- Roof over the battery and electronics bay of a robot that washes solar panels, in spray and tropical sun. It lifts off for service.
- Heights are from the crossmembers' tops, x and y from the robot's middle.
- Rests on two rails, tops at 10 mm, centred at y = ±226. M6 screws at x = ±220, and a handle on each rail with M6 feet at x = ±60.
- Must clear end walls 92 mm to each side at height 12, narrowing to 52 at height 48.
- Lies on a bracket at height 50.5 that takes the hose swivel: four M5 on a 46 mm circle, and a 20 mm passage.
- Should shelter the bay's end walls, x = ±232, and the frames, out to y = ±264 with tops at height 2. The tracks begin at y = ±285.
- Carries five M16 panel fittings: stop button, switch, start button, lamp, antenna.
- 60 a year.

Only the swivel bracket and the end walls need height, so the cover is a low deck with a narrow hump along the middle. The hump is 200 mm wide at its foot and 110 on top. Everything follows from one constant section, which can be laser-cut flat and folded with parallel bends, with no welds or tooling.

The handles' pull goes into the rails and the hose's into the bracket, so 1.5 mm 5052 sheet is enough. The bends have a 3 mm inside radius. The section is 470 long, 3 mm past each end wall. Outside the rails the edges slope down at 17 degrees to 268 mm from the middle, so water runs off beyond the frames and short of the tracks.

The stop button sits on the hump, the highest place to strike. The other four fittings stand in a row on the left deck. White powder coating keeps the sun's heat down.

The model, in FreeCAD:

```python
"""Cover. Heights here are from the glass, 148 mm below the crossmembers' tops; the robot's left side is -y."""

import math
import FreeCAD as App
import Part
from FreeCAD import Vector

CLEAR = {3: 3.4, 4: 4.5, 5: 5.5, 6: 6.6, 8: 9}
PANEL_HOLE = 16.2
BAR = 20  # square bar of the crossmembers
CROSS_X = 220
CROSS_Z = 138
CROSS_TOP, END_CROSS_X = CROSS_Z + BAR / 2, (-CROSS_X, CROSS_X)
COVER_T = 1.5
COVER_L = 470
RAIL_T = 10
RAIL_Y = 226
DECK_Z = CROSS_TOP + RAIL_T + COVER_T
DECK_Y, SKIRT_W, SKIRT_ANGLE, HUMP_FOOT_Y, HUMP_TOP_Y, HUMP_Z = 240, 28, 17, 100, 55, 200
STOP_BUTTON_X, PANEL_Y, PANEL_X = 160, -132, {"lamp": 170, "start": 135, "switch": 100, "antenna": 65}
HANDLE_SPAN = 120
BRIDGE_HOLE_D = 20
BASE_BOLT_R = 23


def polar(r, angle, about=(0, 0)):
    return about[0] + r * math.cos(math.radians(angle)), about[1] + r * math.sin(math.radians(angle))


def outline(corners, x):
    """A face across the x axis at x, through corners (y, z) or (y, z, radius)."""
    points = [Vector(x, c[0], c[1]) for c in corners]
    bends = []
    for k, (p, c) in enumerate(zip(points, corners)):
        if len(c) == 2:
            bends.append([p])
            continue
        radius = c[2]
        a = (points[k - 1] - p).normalize()
        b = (points[(k + 1) % len(points)] - p).normalize()
        half = a.getAngle(b) / 2
        reach = radius / math.tan(half)
        middle = p + (a + b).normalize() * (radius / math.sin(half) - radius)
        bends.append([p + a * reach, middle, p + b * reach])
    edges = []
    for bend, following in zip(bends, bends[1:] + bends[:1]):
        if len(bend) == 3:
            edges.append(Part.Arc(*bend).toShape())
        edges.append(Part.LineSegment(bend[-1], following[0]).toShape())
    return Part.Face(Part.Wire(edges))


def mirrored(half):
    """The corners of a whole outline from those on one side of its middle."""
    return half + [(-c[0], *c[1:]) for c in reversed(half)]


def beside(line, t):
    """The polyline that runs t to the right of line."""
    ways = [(Vector(*b) - Vector(*a)).normalize() for a, b in zip(line, line[1:])]
    rights = [Vector(w.y, -w.x, 0) for w in ways]
    pairs = zip([rights[0], *rights], [*rights, rights[-1]])
    moved = [Vector(*p) + (a + b) * (t / (1 + a.dot(b))) for p, (a, b) in zip(line, pairs)]
    return [(p.x, p.y) for p in moved]


def folded(line, t, r, x):
    """The section of a sheet t thick that lies to the right of line, bent with the inside radius r."""
    near, far = [line[0]], [beside(line, t)[0]]
    for a, b, c, other in zip(line, line[1:], line[2:], beside(line, t)[1:]):
        right_turn = (Vector(*b) - Vector(*a)).cross(Vector(*c) - Vector(*b)).z < 0
        near.append((*b, r + t * right_turn))
        far.append((*other, r + t * (not right_turn)))
    return outline([*near, line[-1], beside(line, t)[-1], *reversed(far)], x)


def row(count, pitch):
    return [(k - (count - 1) / 2) * pitch for k in range(count)]


def ring_of(count, r, start=0):
    return [polar(r, start + 360 * k / count) for k in range(count)]


def hole(d, x, y):
    """A cutter that goes through the whole height of the cover."""
    return Part.makeCylinder(d / 2, HUMP_Z + 10, Vector(x, y, 0))


BASE_BOLTS = ring_of(4, BASE_BOLT_R, 45)
HANDLE_FEET = row(2, HANDLE_SPAN)

skirt = (DECK_Y + SKIRT_W, DECK_Z - SKIRT_W * math.tan(math.radians(SKIRT_ANGLE)))
line = mirrored([(-skirt[0], skirt[1]), (-DECK_Y, DECK_Z), (-HUMP_FOOT_Y, DECK_Z), (-HUMP_TOP_Y, HUMP_Z)])
cover = folded(line, COVER_T, 2 * COVER_T, -COVER_L / 2).extrude(Vector(COVER_L, 0, 0))

holes = [hole(CLEAR[6], x, s * RAIL_Y) for s in (-1, 1) for x in (*END_CROSS_X, *HANDLE_FEET)]
holes += [hole(PANEL_HOLE, x, y) for x, y in [(STOP_BUTTON_X, 0), *[(x, PANEL_Y) for x in PANEL_X.values()]]]
holes.append(hole(BRIDGE_HOLE_D, 0, 0))
holes += [hole(CLEAR[5], x, y) for x, y in BASE_BOLTS]

result = cover.cut(holes)
Part.show(result)
```
